- 360 a year, for the hull of a 700 kg tracked carrier.
- Each holds a deck rail above the hull's bottom rail. From the bottom rail's top face (datum), the deck rail's underside is 290 mm up; both faces are level.
- The bottom rail is 40 mm wide and the deck rail 60 mm. Their outer faces lie in one plane, against which a wall sheet fits.
- Some posts also stand against the side of a 60 mm square cross beam that rests on the bottom rail.
- Loads: 10.3 kN down, if half the payload lands over one post in a 3 g bump. Sideways, 1.15 kN at the top, a sixth of the payload's weight.
- Wet, muddy surroundings.

This is a short column between two level faces, so a square-cut length of tube does it: 290 mm of 40 x 40 x 3 mm S235, sawn and welded in.

The 40 mm width matches the bottom rail, and the outer face comes flush for the wall sheet. The front and rear walls stand on the rail's flat top. The other two stand over its 4 mm corner radii, and the outer one meets the deck rail's corner in the same way: there the weld fills the gap, and on the outer face it is ground flush before the sheet goes on.

Downward, 10.3 kN on 431 mm² is 24 MPa. The deck rail's middle lies 10 mm inboard of the post's, which adds 21 MPa of bending, and a column this stubby will not buckle. The sideways load bends it too: held at both ends, the post takes it with 1.15 kN × 290 / 2 = 167 N m. On 4.9 cm³ that is 34 MPa, well under the 235 MPa yield.

A square section also has no wrong way round in the welding jig. There are no holes, and the coating goes on with the finished frame.

The model, in CadQuery:

```python
"""Post, lying along x with its middle at the origin; its foot, on the bottom rail's top face, is at x = -145."""

import cadquery as cq

# Sections: w, h, wall, r
DECK_TUBE = (60, 40, 3, 4)
POST_TUBE = (40, 40, 3, 4)
HULL_TUBE = (30, 40, 3, 4)
SHEET = 3
HEIGHT = 503
CLEARANCE = 140
DECK_UNDER = HEIGHT - DECK_TUBE[1]
FLOOR_Z = CLEARANCE + SHEET
RAIL_TOP = FLOOR_Z + HULL_TUBE[0]

w, h, wall, r = POST_TUBE
length = DECK_UNDER - RAIL_TOP

bore = cq.Workplane("XY").box(length, w - 2 * wall, h - 2 * wall).edges("|X").fillet(r - wall)
result = cq.Workplane("XY").box(length, w, h).edges("|X").fillet(r).cut(bore)
```
